A robot arm stands on this piece, which joins its lowest joint to a pedestal and lets the supply cable in. Heights are from the pedestal, angles from the first bolt.

- Pedestal: seat Ø240; six M10 bolts on Ø210; two 8 mm pins on Ø214 at 90° and 270°.
- Joint: flange Ø180 at height 117, with a Ø144 spigot 6 long, a 6 mm dowel at 0° and 17 M6 screws every 20° on Ø160, reaching 12.5 mm in; non-setting sealant between the faces.
- Peak load: 1080 Nm of tilt and 1080 Nm of twist.
- Cable socket: 32 mm square flange, Ø20 hole, four M3 on Ø35, facing sideways between two bolts.
- Inside: a loop of wire 148 across, up to height 70; an M4 earth screw; a push-in cable tie mount for a Ø4 hole.
- Below: a Ø193 cover, 3 thick, on six M3 at Ø181, sealed by foam 1.35 thick when fitted, Ø166 to Ø173.
- Bolts reachable from above. Hosed with water. 400 a year.

The piece is round but for its pockets and holes, and a casting would still need turning at both ends. So I turn it from a thick 6061 ring and polish it.

A cone leads from the Ø240 foot to the Ø180 joint face. The bore is Ø166 for the wire loop and narrows to Ø144 above height 80 for the spigot. The step between them takes the earth screw and a cable tie mount from below.

Six milled pockets open outward and upward, so a key reaches each bolt from above. They leave 11 mm of wall to the bore. Their floor is 23 mm thick, and tilt loads the worst bolt with only 4 × 1080 / (6 × 0.21) = 3.4 kN.

At height 50 the cone's radius is 110.5 mm. A Ø44 flat at 102 mm gives the socket's corners, 21 mm from its centre, a level seat. The cover lies in a 3.5 mm recess, so it stays 0.5 mm off the pedestal.

The part in build123d (millimetres):

```python
"""Base."""

from dataclasses import dataclass
from math import cos, radians, sin, tan
from types import SimpleNamespace
from build123d import *

SHOULDER_HEIGHT = 235
LEAD = 0.5  # lead-in chamfer
EDGE = 0.3  # broken edge
PITCH = {2: 0.4, 2.5: 0.45, 3: 0.5, 4: 0.7, 5: 0.8, 6: 1, 8: 1.25, 10: 1.5, 12: 1.75}
CLEAR = {2: 2.4, 2.5: 2.9, 3: 3.4, 4: 4.5, 5: 5.5, 6: 6.6, 8: 9, 10: 11, 12: 13}
HEAD = {2: 3.8, 2.5: 4.5, 3: 5.5, 4: 7, 5: 8.5, 6: 10, 8: 13, 10: 16, 12: 18}  # ISO 4762
GLAND_DEPTH = 0.75
GLAND_IN = 1.25
TUBE_CORD = 1
TRACK_UNDER = 0.1  # the shaft seal's track under the bearing seat, so that the bearing passes it; within the h11 of ISO 6194
HUB_FLOAT = 0.8  # seat and flats run on under the brake's hub, so that the brake's springs press its disc on the fixed plate
WAVE_PILOT = 3  # motor shaft in the wave generator
SPRING_T = 1  # wave spring as fitted
CLIP_T = 1.5
CLIP_LAND = 0.08
LOWER_PILLAR, UPPER_PILLAR = 7, 8
ENCODER_T = 3
RING_T = 6
MOUNT_PEG = 4
MOUNT_PEG_LENGTH = 5
GASKET_FITTED = 1.35
EFFICIENCY = 0.75  # of a strain wave gear


class Size(SimpleNamespace):
    """One size of joint module. Heights z_ count from the edge of the seam ring on the output flange, toward the cap."""

    def __init__(self, **sizes):
        super().__init__(**sizes)
        s = self
        s.r = s.d / 2
        s.inner = s.r - s.wall
        s.rim_r = s.r - s.seam_t
        s.step_r = s.rim_r - s.slide_t
        s.room_r = s.cup_d / 2 + 1.5
        s.gear_seal_r = s.room_r + GLAND_IN * s.cord
        s.hub_seal_r = (s.tube_d + 7 + s.cord) / 2
        s.tube_root_r = s.tube_d / 2 - GLAND_DEPTH * TUBE_CORD
        s.track_d = s.bearing[1] - TRACK_UNDER
        s.z_head = s.land - PITCH[s.port_screws[0]]
        s.z_mouth = s.seam - s.land
        s.z_outer = s.flange_floor + 1
        s.z_cup = s.roller_width
        s.z_gear = s.z_cup + s.cup_length
        s.z_spline = s.z_gear - s.spline_width
        s.z_wave = s.z_gear - 1 - s.wave_width
        s.z_shaft = s.z_gear - 1 - WAVE_PILOT
        s.z_floor = s.z_gear + s.floor
        s.z_track = s.z_floor - s.bearing[3] - SPRING_T / 2
        s.z_stack = s.z_floor - s.trough + 1 + s.end_turns
        s.z_plate = s.z_stack + s.stack + s.end_turns + 1
        s.z_brake = s.z_plate + s.plate
        s.z_rear = s.z_brake - s.bearing[3]
        s.z_hub = s.z_brake + CLIP_T + CLIP_LAND * s.bearing[1]
        s.z_flats = s.z_hub - HUB_FLOAT
        s.z_pillar = s.z_brake + s.brake_height
        s.z_encoder = s.z_pillar + LOWER_PILLAR
        s.z_motor_ring = s.z_encoder - 0.5 - RING_T
        s.z_tube_bearing = s.z_motor_ring + RING_T - s.tube_bearing[3]
        s.z_tube_seal = s.z_tube_bearing + s.tube_bearing[3] / 2
        s.z_output_ring = s.z_encoder + ENCODER_T + 0.5
        s.z_board = s.z_encoder + ENCODER_T + UPPER_PILLAR
        s.pilot_r = s.carrier_d / 2 + 0.5
        s.rated, s.peak = (round(min(limit, torque * s.ratio * EFFICIENCY)) for limit, torque in zip(s.gear_limits, s.torques))
        s.amps = s.torques[0] / s.torque_constant


def radial(r, angle):
    return r * cos(radians(angle)), r * sin(radians(angle)), angle


def sockets(**entries):
    """From J1 on: family, the mouth as (x, y, the way it faces), and the nets from pin 1 on."""
    return {name: SimpleNamespace(ref=f"J{k + 1}", family=family, mouth=mouth, nets=nets.split()) for k, (name, (family, mouth, nets)) in enumerate(entries.items())}


def unit_sockets(r, motor_reader, output_reader, brake):
    return dict(motor_reader=("GH", radial(r, motor_reader), "+3V3 GND SCK1 MISO1 MOSI1 CS1"), output_reader=("GH", radial(r, output_reader), "+3V3 GND SCK2 MISO2 MOSI2 CS2"),
                brake=("GH", radial(r, brake), "SAFE BRAKE"))


MOTOR_LEAD = 180  # opposite the side port
POWER_NETS, CONTROL_NETS = "+48V +48V +48V GND GND GND", "LOGIC_FEED A SAFE_FEED B"
ARM_BOARD = SimpleNamespace(
    name="Arm drive board", d=140, hole=26, liner="Arm board grommet", bore=19, pillar_r=50, tie=(-15, -15), heat_pad=(0, 39, 42, 22),
    sockets=sockets(axis=("Mega-Fit", (5, -49, 180), POWER_NETS), port=("Mega-Fit", (51, -5, 0), POWER_NETS), motor=("Mega-Fit", radial(51, MOTOR_LEAD), "U U V W W U V V - W"),
                    **unit_sockets(68, 205, 250, 305), thermistor=("GH", radial(68, 160), "WINDING - GND"),
                    port_control=("Micro-Fit", (58, 12, 0), CONTROL_NETS), axis_control=("Micro-Fit", (-38, -22, 30), CONTROL_NETS)))
LARGE = Size(
    name="Large", d=180, seat=112, collar=6, seam=10, seam_t=1.5, rim_height=68, rim_slant=20,
    cap_top=112, crown=3, cap_edge=11, cap_wall=2.5, cap_screws=(4, 10, 6, 78), lug_seat=12, lug=10,
    # housing and output flange
    wall=5.5, mouth_d=172, mouth_depth=9, spigot_d=144, spigot=12, flange_floor=6, port_ring=20, port_screws=(6, 20, 18, 80), dowel=6, land=2.5, slide_t=1, cord=2,
    stock=2.5, shelf=16, flare=6, shelf_screws=(6, 25, 12, 68.5), shelf_notch=8, tube_d=30, tube_bore=25,
    # crossed roller bearing and size 45 strain wave gear
    gear_size=45, ratio=160, gear_limits=(819, 1147), gear_d=145, roller_d=110, roller_width=26, roller=8, roller_kn=(31, 45), lip_seal=(120, 4), flange_screws=(8, 25, 12, 43),
    cup_d=115, cup_length=56, boss_d=72, boss=4, clamp=4, cup_screws=(12, 25, 8, 27), spline_width=19, stack_screws=(5, 75, 24, 67),
    wave_width=18, wave_screws=(4, 25, 4, 20.5),
    # motor, brake and encoders
    carrier_d=123, carrier_flange=149, floor=15, stator_d=115, stator_bore=74, stack=36, end_turns=7, trough=0, rotor_bore=56, lead_slot=20,
    bearing=("6810", 50, 65, 7), tube_bearing=("6706", 30, 37, 4), seal=5, seal_d=62, plate=11, hub_d=48, hub_flats=45, ring_bore=44, ring_d=54,
    brake_d=110, brake_height=20, brake_screws=(4, 20, 3, 50), board=ARM_BOARD,
    torques=(6, 9), torque_constant=0.14, brake="9.5 Nm 14 W", leads=dict(motor=85, thermistor=80, brake=46, motor_reader=60, output_reader=55),
    grams=dict(roller=(1480, 840), cup=270, spline=800, wave=1020, stator=1520, rotor=480, brake=(930, 130), ring=35))
BASE_D, FOOT, CONE_TOP = 240, 26, 102
BASE_HEIGHT = SHOULDER_HEIGHT - LARGE.seat - LARGE.collar
BASE_BOLT, BASE_BOLTS, BOLT_R = 10, 6, 105  # size and circle of the bolts
POCKET_FLOOR, POCKET_ROOT, POCKET_FLARE, POCKET_R = 23, 10.5, 40, 104.5  # the root is as round as a cutter of that reach
BASE_BORE, BASE_STEP = 166, 80
COVER_D, COVER_T, COVER_RECESS, COVER_SCREWS, COVER_SEAL_D = 193, 3, 3.5, (3, 8, 6, 90.5), 173
BASE_DOWEL, BASE_DOWEL_R, BASE_DOWEL_DEPTH = 8, 107, 10
INLET_Z = 50
INLET_FACE = 102
INLET_SPOT = 44
INLET_BORE = 20
INLET_FLANGE_T = 3
INLET_SCREWS = (3, 10, 4, 17.5)
EARTH_SCREW = 4
EARTH_R = 77.5
EARTH_ANGLE = 200
BASE_TIE_ANGLE = 150


class Round(float):
    """A corner's radius in a profile; a plain number there is a chamfer."""


@dataclass
class Holes:
    """Like holes. Each place has its z pointing out of the metal."""
    places: list
    d: float
    depth: float
    kind: str = "drill"  # or tap, ream
    through: bool = False
    counterbore: tuple = None  # diameter, depth
    countersink: float = 0
    pitch: float = 0

    def __post_init__(self):
        self.pitch = self.pitch or (PITCH[self.d] if self.kind == "tap" else 0)
        self.core = round(self.d - (0.2 if self.kind == "ream" else self.pitch), 2)
        self.core_depth = self.depth + (0 if self.through else {"drill": 0, "ream": 1, "tap": 2 * self.pitch}[self.kind])


UP = (Align.CENTER, Align.CENTER, Align.MIN)
FLIP = Rot(180, 0, 0)


def circle_of(count, r, z, start=0, down=False):
    return [Rot(0, 0, start + 360 * k / count) * Pos(r, 0, z) * (FLIP if down else Location()) for k in range(count)]


def bolt_circle(screws, z, down=False):
    count, r = screws[2:]
    return circle_of(count, r, z, 180 / count, down)


def tapped(places, thread, engaged, countersink=0):
    return Holes(places, thread, engaged + 2 * PITCH[thread], "tap", countersink=countersink)


def passing(places, thread, depth, sunk=0):
    return Holes(places, CLEAR[thread], depth, through=True, counterbore=(HEAD[thread] + 0.5, sunk) if sunk else None)


def section(points):
    """Half section of a round piece from corners (r, z), (r, z, chamfer) or (r, z, Round(radius))."""
    with BuildSketch(Plane.XZ) as sketch:
        with BuildLine():
            Polyline(*[p[:2] for p in points], close=True)
        make_face()
        for r, z, size in (p for p in points if len(p) == 3):
            (fillet if isinstance(size, Round) else chamfer)(sketch.vertices().sort_by_distance((r, z, 0))[0], float(size))
    return sketch.sketch


def turned(points, *patterns):
    """A revolved profile with its holes."""
    with BuildPart() as piece:
        revolve(section(points), Axis.Z)
        drill(*patterns)
    return piece.part


def drill(*patterns):
    """Cuts the holes into the piece that is being built."""
    for h in patterns:
        mouth = [(h.d / 2, 0.2)]
        if h.counterbore:
            mouth = [(h.counterbore[0] / 2, 0.2), (h.counterbore[0] / 2, -h.counterbore[1]), (h.d / 2, -h.counterbore[1])]
        if h.countersink:
            mouth = [(h.countersink / 2 + 0.2, 0.2), (h.d / 2, (h.d - h.countersink) / 2)]
        core = [(h.core / 2, -h.depth), (h.core / 2, -h.core_depth)] if h.core_depth > h.depth else []
        hole = turned([(0, 0.2), *mouth, (h.d / 2, -h.depth), *core, (0, -h.core_depth)])
        add([place * hole for place in h.places], mode=Mode.SUBTRACT)


def port_places(s, z, turn=0):
    """The dowel, then the screws."""
    return circle_of(*s.port_screws[2:], z, turn)


def flange_seat_holes(s, face=Location()):
    """Threads and dowel hole of a face that takes an output flange."""
    thread, length = s.port_screws[:2]
    dowel, *screws = (face * p for p in port_places(s, 0))
    return [tapped(screws, thread, length - s.collar - s.z_head), Holes([dowel], s.dowel, s.dowel + 1, "ream")]


def base_profile():
    return [(COVER_D / 2 + 0.5, 0, EDGE), (BASE_D / 2, 0, 1), (BASE_D / 2, FOOT, Round(30)), (LARGE.r, CONE_TOP, Round(40)), (LARGE.r, BASE_HEIGHT, EDGE),
            (LARGE.spigot_d / 2, BASE_HEIGHT, LEAD), (LARGE.spigot_d / 2, BASE_STEP, LEAD), (BASE_BORE / 2, BASE_STEP), (BASE_BORE / 2, COVER_RECESS + GASKET_FITTED),
            (COVER_SEAL_D / 2, COVER_RECESS + GASKET_FITTED), (COVER_SEAL_D / 2, COVER_RECESS), (COVER_D / 2 + 0.5, COVER_RECESS)]


INLET = Location(Plane((0, INLET_FACE, INLET_Z), x_dir=(1, 0, 0), z_dir=(0, 1, 0)))
EARTH = Rot(0, 0, EARTH_ANGLE) * Pos(EARTH_R, 0, BASE_STEP) * FLIP
BASE_TIE = Rot(0, 0, BASE_TIE_ANGLE) * Pos(EARTH_R - 1, 0, BASE_STEP) * FLIP * Rot(0, 0, -90)


def base_holes():
    return [*flange_seat_holes(LARGE, Pos(0, 0, BASE_HEIGHT)),
            passing(circle_of(BASE_BOLTS, BOLT_R, POCKET_FLOOR), BASE_BOLT, POCKET_FLOOR),
            Holes(circle_of(2, BASE_DOWEL_R, 0, 90, down=True), BASE_DOWEL, BASE_DOWEL_DEPTH, "ream"),
            tapped(bolt_circle(COVER_SCREWS, COVER_RECESS, down=True), COVER_SCREWS[0], COVER_SCREWS[1] - COVER_T),
            tapped([EARTH], EARTH_SCREW, 2 * EARTH_SCREW), Holes([BASE_TIE], MOUNT_PEG, MOUNT_PEG_LENGTH + 1),
            Holes([INLET], INLET_BORE, INLET_FACE - BASE_BORE / 2 + 1, through=True),
            tapped([INLET * p for p in bolt_circle(INLET_SCREWS, 0)], INLET_SCREWS[0], INLET_SCREWS[1] - INLET_FLANGE_T)]


apex, reach = POCKET_R - POCKET_ROOT / sin(radians(POCKET_FLARE)), BASE_D / 4
with BuildSketch() as pocket:
    Polygon((apex, 0), *[(apex + reach, side * reach * tan(radians(POCKET_FLARE))) for side in (-1, 1)], align=None)
    fillet(pocket.vertices().sort_by(Axis.X)[0], POCKET_ROOT)
with BuildPart() as base:
    revolve(section(base_profile()), Axis.Z)
    for place in circle_of(BASE_BOLTS, 0, POCKET_FLOOR):
        extrude(place * pocket.sketch, BASE_HEIGHT, mode=Mode.SUBTRACT)
    with Locations(INLET):
        Cylinder(INLET_SPOT / 2, reach, align=UP, mode=Mode.SUBTRACT)
    drill(*base_holes())

result = base.part
```
